- Holds a small brushed motor in its cup from behind and guards its terminals.
- Datum: the cup's mouth, on the motor's axis, in mm; depths go away from the cup.
- The cup is 27.9 across outside at its mouth. Two screw columns for 2.6 x 12 screws stand 17.2 either side of the axis.
- The motor is 24.2 across, with flats 18.3 apart. Its rear face lies 9.8 deep.
- Terminals stand out 3.5 more, 8 either side of the axis and in line with the screws. Each carries a choke 4 across and 8 long, whose lead leaves rearward.
- Another gearbox begins 27 deep.
- The cup stops the motor from turning. A landing at about 820 m/s² presses the 42 g motor back with 34 N.
- The motor runs warm and needs air.
- Two per vehicle: 200,000 a year.

Heat comes first: the part touches a motor that may be stalled, so I choose PA6, which keeps its strength when warm better than ABS. It is injection moulded as a cup, parted at its mouth.

The bore is 24.8 mm across at the mouth, 0.6 mm more than the can, so the cap never grips the motor. Four ribs end 10.1 mm deep and stop the motor after 0.3 mm of play. They take the 34 N close to the wall, clear of the terminals.

The cap is 21 mm deep, which leaves 6 mm to the next gearbox. The chokes reach 21.3 mm, so the floor has a slot of 20.4 x 7.2 mm through which they and their leads pass.

Three slots on each side, 1.6 mm wide and 13 mm long, let air through. They are formed by slides with three blades. Two flat ears, 2.4 mm thick, take the screws.

The part in build123d (millimetres):

```python
"""Motor cap. Its mouth lies at z = 0."""

import math
from build123d import *

CLEAR_D = 3
END_PLAY = 0.3
CASE_Z = 24
CASE_WALL = 1.5
CUP_END, CAP_L, CUP_R, EAR_R = 3, 21, 14.3, 17.2
VENT_W = 1.6
VENT_L = 13
CAP_VENTS = (-5, 0, 5)
MOTOR_D = 24.2
MOTOR_L = 30.8


def oblong(x0, x1, y0, y1, r=0):
    return [(x0, y0, r), (x1, y0, r), (x1, y1, r), (x0, y1, r)]


def corners(points):
    """Each corner with its radius and the directions in and out."""
    spots = [Vector(p[0], p[1]) for p in points]
    for k, p in enumerate(points):
        yield spots[k], (p[2] if len(p) > 2 else 0), (spots[k] - spots[k - 1]).normalized(), (spots[(k + 1) % len(spots)] - spots[k]).normalized()


def grown(points, by):
    """The outline moved outward."""
    hand = math.copysign(1, sum(a[0] * b[1] - a[1] * b[0] for a, b in zip(points, [*points[1:], points[0]])))
    out = []
    for at, r, a, b in corners(points):
        to = at + Vector(a.Y + b.Y, -a.X - b.X) * (hand * by / (1 + a.dot(b)))
        out.append((to.X, to.Y, r and max(r + by * math.copysign(1, hand * a.cross(b).Z), 0.4)))
    return out


def outline(points):
    """A closed wire through corners (x, y) or (x, y, radius)."""
    ends, edges = [], []
    for at, r, a, b in corners(points):
        turn = math.acos(max(-1, min(1, a.dot(b))))
        reach = r * math.tan(turn / 2)
        ends.append((at - a * reach, at + (b - a).normalized() * (r / math.cos(turn / 2) - r) if reach else None, at + b * reach))
    for (start, middle, end), after in zip(ends, [*ends[1:], ends[0]]):
        if middle is not None:
            edges.append(Edge.make_three_point_arc(start, middle, end))
        edges.append(Edge.make_line(end, after[0]))
    return Wire(edges)


def block(shape, z0, z1, lean=1, grow=0, plane=Plane.XY):
    """An outline at z0, extruded to z1 with its sides leaning in by the draft angle."""
    way = plane.z_dir * math.copysign(1, z1 - z0)
    with BuildPart() as feature:
        with BuildSketch(plane.offset(z0)):
            add(Face(shape if isinstance(shape, Wire) else outline(grown(shape, grow))))
        extrude(amount=abs(z1 - z0), dir=way)
        if lean:
            draft([f for f in feature.faces() if abs(f.normal_at().dot(way)) < 0.5], Plane(plane.offset(z0).origin, z_dir=way), lean)
    return feature.solid()


def peg(at, d, z0, z1, lean=0.5, plane=Plane.XY):
    """A round boss or core pin: d across at z0, tapering toward z1."""
    foot = Plane(plane.from_local_coords((at[0], at[1], z0)), z_dir=plane.z_dir * (z1 - z0))
    high = abs(z1 - z0)
    return Solid.make_cone(d / 2, d / 2 - high * math.tan(math.radians(lean)), high, foot) if lean else Solid.make_cylinder(d / 2, high, foot)


def cap_vents(way, reach=20):
    return [block(oblong(u - VENT_W / 2, u + VENT_W / 2, -5, -5 - VENT_L), way * 10, way * reach, -1, plane=Plane.XZ) for u in CAP_VENTS]


stop = CASE_Z - MOTOR_L - CUP_END - END_PLAY
with BuildPart() as cap:
    add(peg((0, 0), 2 * CUP_R - 0.2, 0, -CAP_L, 0.7))
    fillet(cap.edges().group_by(Axis.Z)[0], 1.2)
    add(peg((0, 0), 2 * CUP_R + 1.8, 0, -2.4, 1))
    add(block(oblong(-EAR_R - 3, EAR_R + 3, -3, 3, 2.8), 0, -2.4, 1))
    with BuildPart(mode=Mode.SUBTRACT):
        add(peg((0, 0), MOTOR_D + 0.6, 0.5, CASE_WALL - CAP_L, 0.7))
        add([block(oblong(9.6, 14, -0.6, 0.6), stop, -CAP_L, -0.5).rotate(Axis.Z, a) for a in (-30, 30, 150, 210)], mode=Mode.SUBTRACT)  # stops behind the motor
    add(block(oblong(-10.2, 10.2, -3.6, 3.6, 3.4), 2 - CAP_L, -CAP_L - 1, 0), mode=Mode.SUBTRACT)
    with PolarLocations(EAR_R, 2):
        Cylinder(CLEAR_D / 2, 6, mode=Mode.SUBTRACT)
    add(cap_vents(1) + cap_vents(-1), mode=Mode.SUBTRACT)

result = cap.part
```
